The outlet of an oil diffusion pump rises through a cooled vertical tube, which this brief covers. Heights are from its lower end.
- Gas enters from one side through a cone of 59 mm bore, centred at 50 mm. The cone's end is cut to fit the tube.
- The outlet flange rests on top, its underside at 392 mm. It has a 102 mm bore, and M8 screws come right through it on a 145 mm circle. Its weld to the tube needs room inside them.
- Three staggered baffle plates, at 235, 285 and 335 mm, each reach 12 mm past the axis. They must leave more room for gas than the cone's end does.
- The plates are cooled through the tube's wall by a water coil outside.
- A plug closes the lower end and carries a caster: 700 N upward, and 286 N sideways acting 234 mm below that end.
- Vacuum inside. We build 200 pumps a year, with one each.

The diameter lies between the baffles, which want it large, and the flange screws, which limit it. The M8 holes reach in to a 137 mm circle. A tube of 130 leaves 3.5 mm a side for the weld. Inside, at 124 mm, each plate leaves about 46 cm² open, against 27 cm² in the cone's end.

It is stock S235 tube with a 3 mm wall, sawn to 392 mm, so there is no long seam to make vacuum-tight. It is nickel plated inside. Mild steel welds to the cone, flange, plug and plates.

The loads are small. Atmosphere gives 0.1 × 65 / 3 = 2 MPa. The caster's sideways push gives 286 × 0.284 = 81 N·m at the port, where the cut section has about 24,000 mm³, so 3.4 MPa.

The single 59 mm port is milled in one side only. Its lower edge stands 20.5 mm above the tube's end, which leaves the plug a seat.

The model, in FreeCAD:

```python
"""Riser."""

import FreeCAD as App
import Part
from FreeCAD import Vector

FORE_Z = 325
FORE_WALL = 3
RISER_PORT = 59
RISER_R = 65
RISER_Z = 275
RISER_H = 392
ALONG_Y = Vector(0, 1, 0)


def tube(d, bore, h):
    return Part.makeCylinder(d / 2, h).cut(Part.makeCylinder(bore / 2, h))


r = RISER_R
t = FORE_WALL
h = RISER_H
port = RISER_PORT
port_z = FORE_Z - RISER_Z

piece = tube(2 * r, 2 * (r - t), h)
piece = piece.cut(Part.makeCylinder(port / 2, 2 * r, Vector(0, 0, port_z), ALONG_Y))

result = piece
Part.show(result)
```
